- Continues the back padding of a walking exoskeleton down behind the patient's seat.
- Heights count from the hip axis, widths from the middle.
- It hangs from the front of the back pad, whose lower edge lies at −48 mm. At −31 mm that pad is 122 mm wide to each side, and it tapers below.
- A webbing loop for the therapist's hand is sewn on it. The loop's two legs lie 42 to 62 mm from the middle and end at −110 mm.
- It must bend freely as the patient sits down, and take a hand's pull on the loop.
- Skin, sweat and washing.
- One to a device, 100 devices a year.

The flap has to hang from a pad that narrows toward its foot. I start it at −31 mm, where the pad is as wide as the flap's 244 mm. It laps the pad by 17 mm over the middle 160 mm, which gives room for the seam. Toward the upper corners the pad's edge slants up and the lap runs out to nothing, so the seam ends short of them.

From there it reaches down to −112 mm, just past the ends of the loop. It narrows slightly, to 232 mm measured at the corners. The lower corners are rounded by 40 mm so that they don't fold under a sitting patient; the upper ones have 8 mm.

Spacer fabric 4 mm thick pads and still bends. One row of stitches, 12 mm above the lower edge, crosses both legs of the loop and takes its pull.

The outline is flat, so the flap is cut from sheet and sewn, without a tool.

The part in CadQuery (millimetres):

```python
"""Seat flap."""

import cadquery as cq

SEAM_W, SEAM_DEPTH = 1.2, 0.25  # a row of stitches draws the cloth in

cloth = (
    cq.Workplane("XY")
    .polyline([(116, -112), (122, -31), (-122, -31), (-116, -112)])
    .close()
    .extrude(4)
    .edges("|Z").edges("<Y").fillet(40)
    .edges("|Z").edges(">Y").fillet(8)
)

# the seam runs from (-88, -100) to (88, -100)
seam = (
    cq.Workplane("XY", origin=(0, -100, 4))
    .slot2D(2 * 88 + SEAM_W, SEAM_W)
    .extrude(-SEAM_DEPTH)
)

result = cloth.cut(seam)
```
